To turn a gripper's jaw, 12 mm plates of S355 must be fixed to a 24.95 mm shaft, and this part joins one plate to it with a torque of up to 226 N m. The plate has a 38.4 mm hole with a flat 16.6 mm from the centre, opposite the shaft's key, which is 8 mm wide, 40 mm long and stands 3 mm above the shaft. Measured from the plate's free face, where the key begins, the shaft has a 6.1 mm spot at 30 mm, a quarter turn anticlockwise from the key as seen from that face, for an M6 set screw; nothing may reach farther than 33 mm from the shaft's axis, and 180 parts are needed a year.

Plate and hub become one by welding, so the hub is S355 like the plate. It is turned from bar and is 40 mm long, to use the whole key.

A 38 mm seat, 12 mm long, fills the plate's hole, and the 48 mm body behind it makes a shoulder. A flat milled on the seat, 16.5 mm from the axis, shows how the plate goes on, but doesn't fix its angle: with the play in the hole, the plate can still turn about 1.9° either way. Turned over, it goes on too. So a jig with a key in the hub's keyway must set the plate's angle and face before it is welded.

The 25 mm bore has a keyway 3.3 mm deep. At 226 N m the key pushes with 226 / 0.0125 = 18.1 kN. Over 3 × 32 mm of straight flank that is 188 MPa, which S355 bears. The body's wall above the keyway is 8.2 mm.

Two M6 holes stand 30 mm from the plate's free face. One screw presses on the key, and the other enters the spot and places the hub along the shaft. Welding shrinks the bore, so it is reamed afterwards.

The model, in build123d:

```python
"""Hub. The plate's free face lies on z = 0, the keyway toward +y."""

from functools import cache
from build123d import *

STEEL_T = 12  # the plate's thickness, and the seat's length
LEAD = 0.5  # chamfer at the ends of bore, seat and body
SHAFT_D = 25
KEY_W = 8
KEY_HUB = 3.3
HUB_D, HUB_L, HUB_SEAT, HUB_SCREW_Z = 48, 40, 38, 30
HUB_FLAT = 16.5
HUB_SCREW_WAYS = [(0, 1), (1, 0)]
DOWN = (Align.CENTER, Align.CENTER, Align.MAX)


def facing(point, normal):
    """A place whose z points out of the face."""
    return Plane(origin=point, z_dir=normal).location


def outline(*corners):
    """A sketch through corners (x, y) or (x, y, radius)."""
    points = [c[:2] for c in corners]
    area = sum(a[0] * b[1] - a[1] * b[0] for a, b in zip(points, points[1:] + points[:1]))
    with BuildSketch() as sketch:
        Polygon(*(points if area > 0 else points[::-1]), align=None)
        for x, y, *radius in corners:
            if radius:
                fillet(sketch.vertices().sort_by_distance((x, y, 0))[0], radius[0])
    return sketch.sketch


def blind_hole(d, depth):
    Cylinder(d / 2, depth, align=DOWN, mode=Mode.SUBTRACT)


def revolved(*profile):
    """A round body about Z from its half section (radius, z)."""
    with BuildPart() as part:
        revolve(Plane.XZ * outline(*profile), axis=Axis.Z)
    return part.part


@cache
def make_hub():
    with BuildPart() as hub:
        add(revolved((SHAFT_D / 2 + LEAD, 0), (HUB_SEAT / 2 - LEAD, 0), (HUB_SEAT / 2, LEAD), (HUB_SEAT / 2, STEEL_T), (HUB_D / 2, STEEL_T), (HUB_D / 2, HUB_L - LEAD),
                     (HUB_D / 2 - LEAD, HUB_L), (SHAFT_D / 2 + LEAD, HUB_L), (SHAFT_D / 2, HUB_L - LEAD), (SHAFT_D / 2, LEAD)))
        Box(KEY_W, SHAFT_D / 2 + KEY_HUB, HUB_L, align=(Align.CENTER, Align.MIN, Align.MIN), mode=Mode.SUBTRACT)
        with Locations((0, -HUB_FLAT)):
            Box(HUB_SEAT, HUB_SEAT, STEEL_T, align=(Align.CENTER, Align.MAX, Align.MIN), mode=Mode.SUBTRACT)
        with Locations(*[facing((x * HUB_D / 2, y * HUB_D / 2, HUB_SCREW_Z), (x, y, 0)) for x, y in HUB_SCREW_WAYS]):
            blind_hole(6, HUB_D / 2)
    return hub.part


result = make_hub()
```
